A thin aluminium fan disc, 0.8 mm thick and Ø104, has to be held square and 5 mm away from the shoulder of a motor shaft while a nut clamps it. The shaft is Ø8 and its shoulder Ø12; from the shoulder, the motor's fixed nose lies 1.3 mm further back, and a fixed bore of Ø26 surrounds the space from 3.3 mm in front of the shoulder. The clamp must carry 1.5 N·m of starting torque by friction, the shaft turns at up to 32,500 rpm, and 30,000 pieces are needed each year.

Friction at the shoulder sets the load. It acts at about 5 mm radius, so with a coefficient of 0.15 the torque needs 2 kN of clamp. A neck of Ø12 round the Ø8 bore has 63 mm² and carries that at 32 MPa, easy for 6061-T6 aluminium.

The thin disc wants wider support than the shoulder gives. I end the neck in a flange of Ø24, 2 mm thick, which turns with 1 mm of room inside the fixed bore. A full Ø24 cylinder would also fit, but would weigh about twice as much on an overhung rotor. A 1 mm fillet joins neck and flange.

Any error between the end faces tilts the disc and grows towards its rim. So the piece is turned from bar, its bore reamed, and its faces finished parallel in a collet.

The part in CadQuery (millimetres):

```python
"""Spacer. The flange's face at z = 0 bears on the fan disc, the neck's end at z = 5 on the shaft's shoulder."""

import cadquery as cq

SHAFT_D = 8
SPACER_D, SPACER_NECK_D, SPACER_T, SPACER_H, SPACER_FILLET = 24, 12, 2, 5, 1

spacer = (
    cq.Workplane("XY")
    .circle(SPACER_D / 2)
    .extrude(SPACER_T)
    .faces(">Z")
    .workplane()
    .circle(SPACER_NECK_D / 2)
    .extrude(SPACER_H - SPACER_T)
)

# Round the foot of the neck
spacer = (
    spacer.edges("%CIRCLE")
    .edges(cq.selectors.RadiusNthSelector(0))
    .edges("<Z")
    .fillet(SPACER_FILLET)
)

result = spacer.faces(">Z").workplane().hole(SHAFT_D)
```
